- Job: stop dust and drips from passing between a mains socket and the cover round it, into a fan's electronics.
- Datum: the socket's centre on the board's top face; x along the socket.
- Socket: body 20.5 x 8 mm, 19 mm tall. Its latch ears, 25 x 3 mm over both, fill the top 3.5 mm, and the gasket goes on over them.
- Cover: a collar 2 mm wide follows the socket's outline with 0.3 mm of play. Its end stands 2.05 mm above the board.
- A board screw's washer, 7 mm across, lies at x 17.9, y -0.4 mm.
- The collar must not load the board hard. About 70 °C, still air.
- 20,000 pieces a year.

A soft seal that closes a 2.05 mm gap without bending the board suits closed-cell foam. It is flat, so a steel-rule die cuts it from sheet.

The foam is 3 mm thick, and the collar squeezes it by a third. The hole is 19.5 x 7 mm, 0.5 mm smaller than the body on every side, so the gasket grips the socket and stays put before the cover goes on. To pass the ears it stretches by about 14%.

Outside, it follows the socket's outline at 3.2 mm, wider than the 2.3 mm that collar and play take up. One end would lie under the screw's washer, so it is cut away there in an arc. About 4.6 mm of foam remains at that end.

The part in build123d (millimetres):

```python
"""Mains gasket. Closed-cell foam, drawn free. It is stretched over the socket's catches and grips its body; the cover's collar squeezes it by a third.
The origin is the centre of the round circuit board, on its top face; the socket's centre lies 60 from it, and the socket is turned by -13 degrees."""

from math import cos, radians, sin
from build123d import *

POST_R = 63
POST_ANGLES = (55, 125, 175, 273.5, 340)
MAINS_AT = Rot(Z=-13) * Pos(0, -60)
MAINS_BODY = (20.5, 8)
GASKET_W = 3.2
GASKET_T = 3
GASKET_GRIP = 0.5
WASHER_M3 = (7, 3.2, 0.5)


def polar(r, angle):
    return r * cos(radians(angle)), r * sin(radians(angle))


POSTS = [polar(POST_R, a) for a in POST_ANGLES]


def mains_outline(grow=0):
    with BuildSketch() as outline:
        Rectangle(MAINS_BODY[0] + 2 * grow, MAINS_BODY[1] + 2 * grow)
        Rectangle(25 + 2 * grow, 3 + 2 * grow)  # latch ears
    return outline.sketch


at = MAINS_AT
outline = mains_outline
body = MAINS_BODY

with BuildPart() as gasket:
    with BuildSketch():
        add(at * outline(GASKET_W))
        with Locations(at):
            Rectangle(body[0] - 2 * GASKET_GRIP, body[1] - 2 * GASKET_GRIP, mode=Mode.SUBTRACT)
        with Locations(POSTS):
            Circle(WASHER_M3[0] / 2, mode=Mode.SUBTRACT)
    extrude(amount=GASKET_T)

result = gasket.part
```
